Users of a pallet labelling machine add small sensors, lamps and cable ties of their own. They need a place on the front of its vertical carrier plate where such things can be clamped at any height, without drilling.

- The plate is aluminium, 10 mm thick. Three countersunk M5 x 20 screws come through it from behind, on one vertical line, 60, 250 and 440 mm above its lower edge.
- To the right, a printer's cover begins 20 mm from the screw line; touching it does no harm. To the left, 70 mm are free.
- A label web crosses in front, 26 mm from the plate, and so does its used backing, both above about 360 mm from the plate's lower edge.
- A roller turns above, from 505 mm up.
- Add-ons weigh up to 1 kg together.
- 100 a year; nothing that needs its own tooling.

Clamping at any height without drilling means continuous slots, and those are sold by the metre. I saw a standard 20 x 60 mm slotted aluminium profile to 478 mm and tap three holes. No tool is needed for 100 a year.

The profile lies flat on the plate. At 20 mm deep it passes under the label web with 6 mm to spare. Above 360 mm an add-on must therefore stand less than 6 mm out of the profile, its screw's head included, or it catches the web. Clamping at any height is met only for such flat things; all others go below 360 mm. Its length leaves 27 mm below the roller. It reaches from 40 mm left of the screw line to the printer's cover, 20 mm right of it.

Three slots on the front, 20 mm apart, have a mouth of 6 mm and widen to 11 mm behind 2 mm lips, so slot nuts hold anywhere along them.

The screws can't enter a slot, so their line lies 10 mm beside the profile's middle, in the web between two slots, which the model draws solid. That web is 9 mm thick at its narrowest beside the slots, which leaves 2 mm on each side of an M5 thread. The threads are 12 mm deep, and the screws reach 10 mm in.

The usual 20 x 60 profile is hollow between its slots, though. There the thread holds only in the outer wall, about 1.5 mm or two turns, which strips at some 2 kN. That is ample for 1 kg of add-ons, but not for a full tightening: draw the screws to 1 N m, which pulls about 1 kN, and secure them with thread locker.

The model, in OpenSCAD:

```openscad
// Upright. It stands on z = 0, level with the plate's lower edge; x = 0 is the profile's middle, 10 left of the screw line, and +Y faces the plate.

$fn = 96;
eps = 0.01;

PITCH = 0.8;  // M5, ISO 261, coarse

// 20 x 60 slotted profile
UPRIGHT_W = 60;
UPRIGHT_T = 20;
UPRIGHT_L = 478;
UPRIGHT_SCREWS = [60, 250, 440];
SCREW_X = 10;

// A blind thread, with its core hole three pitches deeper.
// The mouth is at z = 0 and the hole goes down.
module tap(m, pitch, depth) {
    core = round((m - pitch) * 20) / 20;
    deep = depth + 3 * pitch;
    rotate_extrude()
        polygon([
            [0, eps], [m / 2, eps], [m / 2, -depth], [core / 2, -depth],
            [core / 2, -deep], [0, -deep - 0.3 * core]
        ]);
}

// The slot in the +Y side.
module slot() {
    polygon([
        [-3, UPRIGHT_T / 2 + eps], [-3, 8], [-5.5, 8], [-5.5, 6.5], [-3, 4],
        [3, 4], [5.5, 6.5], [5.5, 8], [3, 8], [3, UPRIGHT_T / 2 + eps]
    ]);
}

module profile() {
    difference() {
        square([UPRIGHT_W, UPRIGHT_T], center = true);
        for (x = [-20, 0, 20])
            translate([x, 0]) {
                circle(r = 2.1);
                slot();
                mirror([0, 1]) slot();
            }
    }
}

difference() {
    linear_extrude(height = UPRIGHT_L) profile();
    for (h = UPRIGHT_SCREWS)
        translate([SCREW_X, UPRIGHT_T / 2, h])
            rotate([-90, 0, 0])
                tap(5, PITCH, 12);
}
```
